Pleated bellows close the front of a testing machine's column below the crosshead. This part holds their lower end, and is pushed up by hand when the guides are greased. Datum: the column's middle, its front face and the deck, in mm.

- It is screwed to the front of the column's foot plate, 6 behind the front face: M4 threads at x ±42.5, height 13.5.
- The foot plate's top is at height 25. A weld bead up to 4 high runs along it, at the tube that stands 21 behind the front.
- The bellows, 150 wide, are bonded on at height 33, up to 19.5 behind the front.
- The covers' lips leave an opening 104 wide. Their inner faces are 1.5 behind the front, the covers' side walls 78.5 from the middle.
- Once unscrewed, it must slide up between lips and tube without dropping out.
- Hand force only; dust and lint.
- Yearly: 200.

Once its two screws are out, this strip has to guide itself up the column. I fold it from 1 mm DC01, which is enough for hand force.

The upright leg is 120 mm wide and lies on the foot plate, ending 0.2 mm above the deck. Its screws sit within the 104 mm opening, so they can be reached with the covers on.

The top is folded back to a shelf for the bellows, 14.5 mm deep. Its underside is 7 mm above the foot plate, which leaves 3 mm over the weld bead.

At both ends the shelf widens into ears, 156 mm over all. They run between the covers' lips and the tube with 0.5 mm of play at front, rear and side. Held level, the strip can therefore neither fall out nor turn about the upright while it is pushed up. The ears are only 1 mm thick and do not stop it from tipping, so it is pushed at the middle or with both hands.

The ears' outer corners are rounded to 2 mm so that they do not catch. A 2 mm relief beside the bend lets the ears stay flat while the leg is folded.

CAD program (FreeCAD, mm):

```python
"""Bellows foot. The origin lies midway between the screw holes, on the leg's front face: 5 behind the column's front and 13.5 above the deck."""

import FreeCAD as App
import Part
from FreeCAD import Vector

DOWN = Vector(0, 0, -1)
RIGHT = Vector(1, 0, 0)
REAR = Vector(0, 1, 0)
SIDES = (-1, 1)
CLEAR = {3: 3.4, 4: 4.5, 5: 5.5, 6: 6.6, 8: 9, 10: 11, 12: 13}
SHEET = 1.5
COLUMN_W = 160
SIDE_X = COLUMN_W / 2
INSIDE_X = SIDE_X - SHEET
INSIDE_FRONT = 6
COLUMN_FOOT_T = 25
SPINE_Y = 21
WELD_LEG, WELD_ROOM = 4, 3  # fillets at the spine's front and rear, and the room that is kept beyond them
END_T = 1
END_FOLD = 14.5
BELLOWS_Y = INSIDE_FRONT - END_T
END_GAP = 0.2
FOOT_SCREW_X, FOOT_SCREW_Z = 42.5, 13.5
FOOT_RISE = COLUMN_FOOT_T - FOOT_SCREW_Z + WELD_LEG + WELD_ROOM + END_T  # the ears stand clear of the spine's welds
RUNNER_WEB, RUNNER_RELIEF, RUNNER_PLAY, RUNNER_R = 120, 2, 0.5, 2


def outline(corners):
    """A face through square corners (point, radius); a radius of 0 leaves a corner sharp."""
    arcs = []
    for i, (point, radius) in enumerate(corners):
        a = (corners[i - 1][0] - point).normalize()
        b = (corners[(i + 1) % len(corners)][0] - point).normalize()
        middle = point + (a + b) * (radius * (1 - 0.5 ** 0.5))
        arcs.append((point + a * radius, middle, point + b * radius, radius))
    edges = []
    for i, (start, middle, end, radius) in enumerate(arcs):
        edges.append(Part.LineSegment(arcs[i - 1][2], start).toShape())
        if radius:
            edges.append(Part.Arc(start, middle, end).toShape())
    return Part.Face(Part.Wire(edges))


def bellows_strip(width, screw_x, drop, rise):
    x, low = -width / 2, END_GAP - drop
    section = outline([
        (Vector(x, END_FOLD, rise), 0),
        (Vector(x, 0, rise), 2 * END_T),
        (Vector(x, 0, low), 0),
        (Vector(x, END_T, low), 0),
        (Vector(x, END_T, rise - END_T), END_T),  # bends have an inside radius of the sheet's thickness
        (Vector(x, END_FOLD, rise - END_T), 0),
    ])
    strip = section.extrude(RIGHT * width)
    holes = [Part.makeCylinder(CLEAR[4] / 2, END_T, Vector(s * screw_x, 0, 0), REAR) for s in SIDES]
    return strip.cut(holes)


screw_x = FOOT_SCREW_X
drop = FOOT_SCREW_Z
rise = FOOT_RISE

side, front, rear = INSIDE_X - RUNNER_PLAY, SHEET + RUNNER_PLAY - BELLOWS_Y, SPINE_Y - RUNNER_PLAY - BELLOWS_Y
web, root = RUNNER_WEB / 2, 2 * END_T + RUNNER_RELIEF
ear = [
    (web, root, 0),
    (web + RUNNER_RELIEF, root, 0),
    (web + RUNNER_RELIEF, front, RUNNER_R),
    (side, front, RUNNER_R),
    (side, rear, RUNNER_R),
    (web, rear, RUNNER_R),
]
part = bellows_strip(RUNNER_WEB, screw_x, drop, rise)
ears = [outline([(Vector(s * x, y, rise), r) for x, y, r in ear]).extrude(DOWN * END_T) for s in SIDES]

result = part.multiFuse(ears).removeSplitter()
Part.show(result)
```
